The valve plunger in a nitrogen flow controller has to move without rubbing, because rubbing sheds particles into the gas. Two springs, 3 mm apart, carry it. This is the lower one.

On the plunger it fits a snout 4.8 mm across, against a shoulder 5.6 mm across. At its rim it is clamped between two rings, 14.2 mm inside and 15.8 mm outside, in a 16 mm bore. Everything is on one axis.

Fitted, its centre is held 0.2 mm above its rim, and there it should press the plunger down with about 0.7 N. The valve then lifts a further 0.3 mm, many times a day. Sideways the plunger has only 0.25 mm of clearance, so the spring must be stiff in its own plane, equally in all directions.

It works in dry nitrogen at 0 to 50 °C, with equal pressure on both sides. Plating and lubricant are forbidden. Yearly need: 3,000.

A flat disc with spiral arms is soft along the axis and stiff across it, so it guides the plunger with nothing sliding. It is laser cut from 0.25 strip of 301, a stainless that is strong when hard rolled and needs no plating.

Three slots 0.4 wide spiral from 3.6 to 6.8 radius through 276°. Where they overlap they leave three arms about 1 wide and 14 long, spaced evenly so that no direction is weaker. Treated as straight beams, they give 3·E·b·t³/L³ = 3·190,000·1·0.25³/14.2³, or about 3 N/mm. The brief needs 3.5, so the rate is to be tested. At the full 0.5 deflection, bending stress is about 3·E·t·δ/L² = 350 MPa, low for hard 301.

The rim is unbroken from 14 outward, so the clamping rings bear on whole metal. Inside, a hub about 1 wide leaves room for a laser weld to the snout. Bore and rim each have 0.04 of play, which keeps the plunger central.

The part in CadQuery (millimetres):

```python
"""Flat spring."""

import math

import cadquery as cq

JET_D = 16
SLIP = 0.04
SPRING_T, SLOT_W, SLOT_R, SLOT_ARC = 0.25, 0.4, (3.6, 6.8), 276
SNOUT_D = 4.8


def spiral_point(f):
    radius = inner + (outer - inner) * f
    angle = math.radians(SLOT_ARC * f)
    return radius * math.cos(angle), radius * math.sin(angle)


inner, outer = SLOT_R
spiral = [spiral_point(f) for f in (0, 1 / 6, 1 / 3, 2 / 3, 1)]
slot = (
    cq.Workplane("XY")
    .moveTo(*spiral[0])
    .threePointArc(spiral[1], spiral[2])
    .tangentArcPoint(spiral[3], relative=False)
    .tangentArcPoint(spiral[4], relative=False)
    .offset2D(SLOT_W / 2)
    .extrude(SPRING_T)
)

result = (
    cq.Workplane("XY")
    .circle((JET_D - SLIP) / 2)
    .circle((SNOUT_D + SLIP) / 2)
    .extrude(SPRING_T)
)
for angle in (0, 120, 240):
    result = result.cut(slot.rotate((0, 0, 0), (0, 0, 1), angle))
```
